This is the left wall of a delivery robot's cabin (3,000 a year), carrying up to 150 N of goods and the door guides; coordinates are (y rearward, z up) in mm from the floor under the axle, with its inner face at x -169.5, between z 258 and 938. Inside, M4 screws hold the floor (-110/0/90/185, 266), shelf (-49/75/185, 546), roof (-100/40/185, 928), goods bearers (-115/-101/43/57, 281; 43/57, 600) and a bearing block (-91/-7, 576) with 8 mm shafts at -75 and -23. Outside sit the door rail (M3, -138, 352/427/502/627/702/777/852), buffers (M3, -138, 277/577/927), switches (M3, -119.5, 304/324/507/527), belt idlers (-75, 278; -23, 926) with 7 mm take-up and M4 screws 19/31 behind, a skin on 8 mm screw heads (21/160, 288/602/916), a rear sheet (y 209; M4, x -180, z 280/495/709/924) and cable grommets (14 mm hole, -109, 576; 25 mm hole, 118, 574, empty on this side).

Nearly everything here is a hole in one plane, so a flat sheet cut by laser suits it, and a hole can move without a new tool. I take 2 mm 5052 aluminium, which bends well at a 2 mm radius. One bend at the back turns a flange outwards to x -187; it takes the rear sheet's screws and stiffens the long edge.

Two millimetres hold fewer than three turns of an M4 thread. Where a screw must bite in this wall, the hole is therefore sized for a pressed-in nut: 4.2 for M3 and 5.4 for M4. The other M4 screws pass through 4.5 mm holes into the neighbours.

The skin hangs in six keyholes. A 9.5 mm eye passes the screw head, and a 4.8 mm slot holds the shank after an 8 mm slide forwards. The idlers' nuts run in upright slots 15.4 long.

Four windows between the fixings save about 0.24 kg. Paired slots take cable ties along both cable routes.

The model, in CadQuery:

```python
"""Left frame."""

import math
import cadquery as cq

WALL = 3
DRAFT = 0.5
SEAM = 0.5
THIN, THICK = 2, 3  # the two sheets; each is bent at a radius of its thickness
SIDES = (-1, 1)
CLEAR = {3: 3.4, 4: 4.5, 5: 5.5, 6: 6.6, 8: 9}  # ISO 273 clearance holes, medium
CLINCH_HOLE = {3: 4.2, 4: 5.4, 5: 6.4}
SILL_SEAM = 269
PANEL_LOW = SILL_SEAM + SEAM
CAP_LOW = 935
PANEL_H = CAP_LOW - SEAM - PANEL_LOW
PANEL_Z = PANEL_LOW + PANEL_H / 2
JAMB_Y = -169
PANEL_BOSSES = [(y, z) for z in (-314, 0, 314) for y in (21, 160)]  # y, z from the middle
KEYHOLE_W = 4.8
KEYHOLE_EYE = 9.5
KEYHOLE_SLIDE = 8
PANEL_TAB_Z = 107
BAY_BACK = 199
LOWER_BAY, UPPER_BAY = (291, 235), (610, 315)  # floor, height
LINER_FRONT = JAMB_Y - 5
LINER_FLARE = (BAY_BACK - LINER_FRONT) * math.tan(math.radians(DRAFT))
SKID_DROP = LINER_FLARE + WALL
FRAME_X, FRAME_FRONT, FRAME_BACK, FRAME_FLANGE_X, FRAME_SCREW_X = 169.5, -152, 209, 187, 180
FLOOR_Z = 255
SHELF_Z = 535
ROOF_Z = 936
FLOOR_TOP = FLOOR_Z + THICK
ROOF_TOP = ROOF_Z + THIN
FLOOR_SCREWS = [(y, FLOOR_Z + 11) for y in (-110, 0, 90, 185)]
SHELF_SCREWS = [(y, SHELF_Z + 11) for y in (-49, 75, 185)]
ROOF_SCREWS = [(y, ROOF_TOP - 10) for y in (-100, 40, 185)]
REAR_FRAME_Z, TAB_SCREW_Z = ([PANEL_Z + s * z for s in SIDES] for z in (322, PANEL_TAB_Z))
BEARER = (25, 8)
BEARER_PITCH = 14
BEARERS = [(y, bay[0] - SKID_DROP - BEARER[1] / 2) for y, bay in ((-108, LOWER_BAY), (50, LOWER_BAY), (50, UPPER_BAY))]  # y, z; the upper goods tub needs only one, as the cabin's front panel carries its front
RAIL_Y = -138
RAIL_PITCH = 25
BUFFER_Z = (277, 577, 927)
RAIL_SCREW_Z = [BUFFER_Z[0] + RAIL_PITCH * k for k in (3, 6, 9, 14, 17, 20, 23)]
SHAFT_Z = 576
LOWER_SHAFT_Y = -75
UPPER_SHAFT_Y = -23
SHAFTS_Y = (LOWER_SHAFT_Y + UPPER_SHAFT_Y) / 2
LOWER_IDLER_Z = 278
UPPER_IDLER_Z = 926
TENSIONER_Y = (19, 31)
TAKE_UP = 7
BLOCK_PITCH = 84
SEAT_PASS = 13
SWITCH_Y, SWITCH_PITCH = -119.5, 20  # the sensing face stands 1 from the steel side of the carriage
LOWER_SWITCH_Z = (314, 517)  # on within 4 of shut, and over the last 27 of opening
LEAD_HOLE, TRUNK_HOLE = (-109, SHAFT_Z, 14), (118, 574, 25)  # y, z, diameter
TIE_SLOT, TIE_PITCH = (6, 3.2), 8
FRAME_TIES = [(45, 330), (70, 420), (100, 500), (105, 650), (95, 760), (85, 870)]
LEAD_TIES = [(-105, z) for z in (365, 440, 520, 634, 735, 839)]

BEARER_SCREWS = [(y + s * BEARER_PITCH / 2, z) for y, z in BEARERS for s in SIDES]
PANEL_SCREWS = [(y, PANEL_Z + z) for y, z in PANEL_BOSSES]
BLOCK_SCREWS = [(SHAFTS_Y + s * BLOCK_PITCH / 2, SHAFT_Z) for s in SIDES]
IDLERS = [(LOWER_SHAFT_Y, LOWER_IDLER_Z), (UPPER_SHAFT_Y, UPPER_IDLER_Z)]
TENSIONER_SCREWS = [(y + u, z) for y, z in IDLERS for u in TENSIONER_Y]
SWITCH_SCREWS = [(SWITCH_Y, z + s * SWITCH_PITCH / 2) for z in LOWER_SWITCH_Z for s in SIDES]  # the lower door's switches are on the left


def inside(points):
    """The points, y and z, on the frame's inner face."""
    return cq.Workplane("YZ", origin=(-FRAME_X, 0, 0)).pushPoints(points)


def make_left_frame():
    bend = 2 * THIN  # outer radius
    frame = (
        cq.Workplane("XY", origin=(0, 0, FLOOR_TOP))
        .moveTo(-FRAME_X, FRAME_FRONT)
        .lineTo(-FRAME_X, FRAME_BACK - bend)
        .tangentArcPoint((-FRAME_X - bend, FRAME_BACK), relative=False)
        .lineTo(-FRAME_FLANGE_X, FRAME_BACK)
        .lineTo(-FRAME_FLANGE_X, FRAME_BACK - THIN)
        .lineTo(-FRAME_X - bend, FRAME_BACK - THIN)
        .tangentArcPoint((-FRAME_X - THIN, FRAME_BACK - bend), relative=False)
        .lineTo(-FRAME_X - THIN, FRAME_FRONT)
        .close()
        .extrude(ROOF_TOP - FLOOR_TOP)
    )

    plain = FLOOR_SCREWS + SHELF_SCREWS + ROOF_SCREWS + BEARER_SCREWS + BLOCK_SCREWS
    small = [(RAIL_Y, z) for z in (*RAIL_SCREW_Z, *BUFFER_Z)] + SWITCH_SCREWS
    for points, d in (
        (plain, CLEAR[4]),
        (small, CLINCH_HOLE[3]),
        (TENSIONER_SCREWS, CLINCH_HOLE[4]),
        ([(y, SHAFT_Z) for y, _ in IDLERS], SEAT_PASS),
        ([LEAD_HOLE[:2]], LEAD_HOLE[2]),
        ([TRUNK_HOLE[:2]], TRUNK_HOLE[2]),
    ):
        frame = frame.cut(inside(points).circle(d / 2).extrude(-THIN))

    frame = frame.cut(
        cq.Workplane("XZ", origin=(0, FRAME_BACK, 0))
        .pushPoints([(-FRAME_SCREW_X, z) for z in REAR_FRAME_Z + TAB_SCREW_Z])
        .circle(CLINCH_HOLE[4] / 2)
        .extrude(THIN)
    )

    frame = frame.cut(inside(IDLERS).slot2D(8.4 + TAKE_UP, 8.4, 90).extrude(-THIN))  # guides the idler's nut

    keyhole_slots = [(y + KEYHOLE_SLIDE / 2, z) for y, z in PANEL_SCREWS]
    keyhole_eyes = [(y + KEYHOLE_SLIDE, z) for y, z in PANEL_SCREWS]
    frame = frame.cut(inside(keyhole_slots).slot2D(KEYHOLE_SLIDE + KEYHOLE_W + 2, KEYHOLE_W).extrude(-THIN))
    frame = frame.cut(inside(keyhole_eyes).circle(KEYHOLE_EYE / 2).extrude(-THIN))

    frame = frame.cut(inside([(-25, 420), (-25, 785)]).rect(110, 130).extrude(-THIN).edges("|X").fillet(20))
    frame = frame.cut(inside([(155, 435), (155, 740)]).rect(50, 170).extrude(-THIN).edges("|X").fillet(20))

    tie_slots = [(y + s * TIE_PITCH / 2, z) for y, z in FRAME_TIES + LEAD_TIES for s in SIDES]
    return frame.cut(inside(tie_slots).slot2D(*TIE_SLOT, 90).extrude(-THIN))


result = make_left_frame()
```
